A robot's cast base is open underneath so that its wiring can be laid. This part closes the opening, and carries one clip for the cable bundle.

Coordinates are from the waist axis, y to the rear. The casting has a recess 133 mm wide from y = −69.5 to 144.5, with 12.5 mm corner radii. It is 6.5 mm deep from the mounting face. Within it the opening measures 114 mm by 195 mm, from y = −60 to 135. Six M3 threads lie at x = ±61.5, y = −45, 38 and 120. The clip, for a 25 mm bundle, sits on the inner side and is held by an M4 screw at (18, 5).

The base is then bolted down on a flat plate, so nothing may stand out of the recess. Load is the bundle's weight and tug only. Dry indoor air, 150 a year.

Nothing here asks for more than a flat sheet: 1.5 mm DC01, cut by laser and zinc plated against rust.

At 132 × 213 mm with 12 mm corners it drops into the recess with 0.5 mm to spare all round, and laps the opening by 9 mm on every side. That lap holds the six screws, in 3.4 mm holes.

The sheet lies on the recess floor, which leaves 5 mm between it and the mounting face. Button heads of M3 and M4 stand about 1.7 and 2.2 mm high, so they stay clear of the plate below without countersinks, for which 1.5 mm sheet is too thin.

One 4.5 mm hole at (18, 5) takes the clip's screw from below, with a nut on the inside. The clip is thus fitted on the bench and goes in with the hatch.

The part in build123d (millimetres):

```python
"""Hatch."""

import math
from collections import namedtuple
from build123d import *

J1_FACE_Z = 200
J1_WALL = 8
HATCH, HATCH_T, HATCH_Z = (-66, -69, 66, 144, 12), 1.5, 6.5
HATCH_SCREWS = [(s * 61.5, y) for y in (-45, 38, 120) for s in (-1, 1)]
Clip = namedtuple("Clip", "width height way level at tab")
ARM_WEB_Y = 68
CLIP_WALL = 2
CLIP_TAB = 5.5
CLIP_SPACER, CLIP_PEDESTAL = 4, 8  # under the clips of turret and upper arm
CLIPS = {
    "frame": Clip(25, 25, "+Z", HATCH_Z, (38, 5), (-1, 0)),
    "turret": Clip(39, 13, "+Z", J1_FACE_Z + J1_WALL + CLIP_SPACER, (-5, -29.5), (-6, 1)),
    "upper arm": Clip(20, 20, "-Y", -ARM_WEB_Y - CLIP_PEDESTAL, (309, 0), (0, 1)),
    "elbow": Clip(20, 20, "-X", 8, (-36, -12), (0, 1)),
    "forearm": Clip(16, 16, "-Y", 8, (158, 0), (0, -1)),
}
WAYS = {"+X": (1, 0, 0), "-X": (-1, 0, 0), "+Y": (0, 1, 0), "-Y": (0, -1, 0), "+Z": (0, 0, 1), "-Z": (0, 0, -1)}


def spot(way, level, u=0, v=0):
    """The point at that level along an axis; u and v are the two other coordinates, in their order."""
    return Vector({"X": (level, u, v), "Y": (u, level, v), "Z": (u, v, level)}[way[-1]])


def face_at(way, level, u=0, v=0):
    """The plane there that looks that way."""
    return Plane(spot(way, level, u, v), x_dir=spot(way, 0, 1, 0), z_dir=WAYS[way])


def rod(axis, d, start, end, at=(0, 0), end_d=None):
    """A cylinder or cone along an axis, between two levels."""
    plane = face_at(("+" if end > start else "-") + axis[-1], start, *at)
    return Solid.make_cone(d / 2, end_d / 2, abs(end - start), plane) if end_d else Solid.make_cylinder(d / 2, abs(end - start), plane)


def rounded(points, radii):
    """A closed outline through points in space, with a radius at each corner."""
    points, ends, edges = [Vector(p) for p in points], [], []
    for k, (p, r) in enumerate(zip(points, radii)):
        a, b = (points[k - 1] - p).normalized(), (points[(k + 1) % len(points)] - p).normalized()
        half = math.acos(a.dot(b)) / 2
        ends.append((p + a * (r / math.tan(half)), p + (a + b).normalized() * (r / math.sin(half) - r), p + b * (r / math.tan(half))))
    for k, r in enumerate(radii):
        edges += [Edge.make_three_point_arc(*ends[k])] if r else []
        edges.append(Edge.make_line(ends[k][2], ends[(k + 1) % len(ends)][0]))
    return Wire(edges)


def prism(axis, outline, start, end):
    """A block along an axis, between two levels. outline: u0, v0, u1, v1 and the corners' radius."""
    u0, v0, u1, v1, r = outline
    rim = rounded([spot(axis, start, u, v) for u, v in ((u0, v0), (u1, v0), (u1, v1), (u0, v1))], [r] * 4)
    return Solid.extrude(Face(rim), spot(axis, end - start))


CLEAR = {2.5: 2.9, 3: 3.4, 4: 4.5, 5: 5.5, 6: 6.6, 8: 9, 10: 11}


def clip_reach(clip):
    """From the middle of a clip's loop to its screw."""
    return clip.width / 2 + CLIP_WALL + CLIP_TAB


def clip_screw(body):
    clip = CLIPS[body]
    return tuple(a + b * clip_reach(clip) / math.hypot(*clip.tab) for a, b in zip(clip.at, clip.tab))


def sheet(outline, thick, holes=(), windows=()):
    """A flat piece: holes are (diameter, points)."""
    with BuildPart() as flat:
        add(prism("Z", outline, 0, thick))
        add([prism("Z", window, 0, thick) for window in windows] + [rod("Z", d, 0, thick, at) for d, points in holes for at in points], mode=Mode.SUBTRACT)
    return flat.part


HATCH_PLATE = (HATCH, HATCH_T, [(CLEAR[3], HATCH_SCREWS), (CLEAR[4], [clip_screw("frame")])])

result = sheet(*HATCH_PLATE)
```
